- Fixed window in the guard of an automated cell. People must see the work but not reach it.
- Opening: 980 mm between posts, 1,015 mm from deck to roof rail. Rail height varies by up to 1.3 mm.
- Posts and rail have slots 8.2 mm wide and 8.6 mm deep at that width. On the deck, two bars leave the same width.
- A gasket behind the pane needs 3 mm, and so does its soft lip above the pane's top edge.
- A hatch plate, 400 x 170 mm, is bolted on with its centre 230 mm from the left post (seen from outside) and 180 mm above the deck. Its M5 bolts are 380 x 150 mm apart. Parts pass through behind it.
- Someone may lean on the middle with 100 N.
- 12 a year.

Acrylic gives the view, and 5 mm sheet leaves 3.2 mm of the slot for the gasket.

The pane stands on the deck, so all height error collects at the top. There it enters the rail's slot by only 5.5 mm, which leaves room for the soft lip to take up the 1.3 mm. At the posts it laps 7 mm. Overall it is 994 x 1,020.5 mm.

Laps of 8.5 mm at the posts would leave only 0.1 mm beyond each edge, and 10 K of warming widens the acrylic by 0.5 mm more than the aluminium frame, so the pane would jam and bow. Laps of 7 mm leave 1.6 mm. Pushed wholly to one side, the pane still keeps 5.4 mm in the other slot, and 3 mm when it is bowed as below.

A 100 N push could bow the middle by some 30 mm. That draws the edges in by about 8 x 30² / (3 x 980) = 2.4 mm in all, so the laps keep hold.

The hatch window is 360 x 130 mm, so the plate overlaps it by 20 mm all round, with four 5.5 mm bolt holes in that border. Its corners have 2 mm radii, because sharp inside corners start cracks in acrylic. The outline has two such corners at the top, where the sides step in to the 979 mm wide tongue that enters the rail, and they have 2 mm radii too. The bottom edge runs straight across the full width, because steps at the foot would only add two more.

One laser cut makes outline, window and holes.

The model, in CadQuery:

```python
"""The pane, seen from outside. Its origin is the middle of the opening, not the left post and the deck."""

import cadquery as cq

CLEARANCE = {3: 3.4, 4: 4.5, 5: 5.5, 6: 6.6, 8: 9}
CELL = 30
POST = 60
LENGTH = 1900
WAIST_Z = 800
DECK_T = 15
ROOF_Z = 1890
DECK_Z = WAIST_Z + DECK_T
NEAR_BAY = 740
FAR_BAY = LENGTH - 3 * POST - NEAR_BAY
MID_Y = POST + NEAR_BAY + CELL
POST_H = ROOF_Z - DECK_Z
UPPER_H = POST_H - POST
PANE_T = 5
PANE_LAP = 8.5
POST_LAP = 7  # of a standing pane at the posts, whose slots leave it room to widen when warm
PANE_CUSHION = 3  # the gasket's soft lip over a standing pane, which takes up the scatter of the posts' sawn length
HATCH_AT = (1090, 995)
HATCH = (400, 170)
HATCH_LAP = 20
HATCH_SCREWS = [(side * (HATCH[0] - HATCH_LAP) / 2, up * (HATCH[1] - HATCH_LAP) / 2) for side in (-1, 1) for up in (-1, 1)]


def pane(width, height):
    """An opening with its laps into the slots round it; a standing pane rests on the deck."""
    side, tongue = width / 2 + POST_LAP, (width - 1) / 2
    bottom, shoulder, top = -height / 2, height / 2 - 0.5, height / 2 + PANE_LAP - PANE_CUSHION
    return (
        cq.Workplane("XY")
        .polyline([
            (-side, bottom), (side, bottom), (side, shoulder), (tongue, shoulder),
            (tongue, top), (-tongue, top), (-tongue, shoulder), (-side, shoulder),
        ])
        .close()
        .extrude(PANE_T)
        # sharp inside corners beside the tongue would start cracks
        .edges("|Z")
        .filter(lambda e: abs(e.Center().x) < width / 2 and 0 < e.Center().y < height / 2)
        .fillet(2)
    )


x, y = HATCH_AT[0] - MID_Y - CELL - FAR_BAY / 2, HATCH_AT[1] - DECK_Z - UPPER_H / 2
window = (
    cq.Workplane("XY", origin=(x, y, 0))
    .rect(*[size - 2 * HATCH_LAP for size in HATCH])
    .extrude(PANE_T)
    .edges("|Z")
    .fillet(2)
)
screws = (
    cq.Workplane("XY", origin=(x, y, 0))
    .pushPoints(HATCH_SCREWS)
    .circle(CLEARANCE[5] / 2)
    .extrude(PANE_T)
)

result = pane(FAR_BAY, UPPER_H).cut(window).cut(screws)
```
